- Where it sits: at the closed end of a battery bay in a small drone, between the end wall and a lithium polymer pouch cell.
- What it does: keeps the cell pushed back against a stop at the bay's mouth, so that it can't rattle.
- Datum: the foot of the end wall, on the bay's centreline. The wall is flat, 20.5 mm wide and 7.5 mm high.
- The cell's end face is parallel to the wall, 1.05 mm from it, 20 mm wide and 7 mm high, and starts at the bay's floor. The cell weighs 6.6 g.
- The cell is slid in and out by hand, square to the wall, at every charge. The part stays behind in the bay.
- The pouch must not be dented.
- 100,000 a year, for dry use at 5 to 35 °C.

A soft spring is wanted in a gap of about a millimetre, against a pouch that must not be dented. Foam tape does this, stuck to the end wall so that it stays when the cell leaves.

It is 1.5 mm thick and is squeezed to 1.05 mm, by 30 %. That keeps some push if the cell is a little short, and leaves some travel if it is long.

The pad measures 14 x 5 mm, so on the cell's end face it stays 3 mm inside the sides and 1 mm inside top and bottom, and bears on no edge of the pouch. To carry the cell's weight with the drone on end, it needs only 0.065 N / 70 mm², about 0.9 kPa. The push of the chosen foam is to be tested.

A steel-rule die cuts it from tape. The corners have a 0.8 mm radius, which leaves no sharp tip to peel.

The model, in CadQuery:

```python
"""Cell pad. Pushes the cell back against the lip of its bay.

The origin is the centre of the glued face, 3.5 mm above the foot of the end wall; x runs across the wall, y up it and z toward the cell.
"""

import cadquery as cq

CELL_PAD, PAD_CORNER = (14, 5, 1.5), 0.8  # 1.5 thick when free, squeezed by 30 % in place


def foam_pad(length, width, thick):
    return (
        cq.Workplane("XY")
        .box(length, width, thick, centered=(True, True, False))
        .edges("|Z")
        .fillet(PAD_CORNER)
    )


result = foam_pad(*CELL_PAD)
```
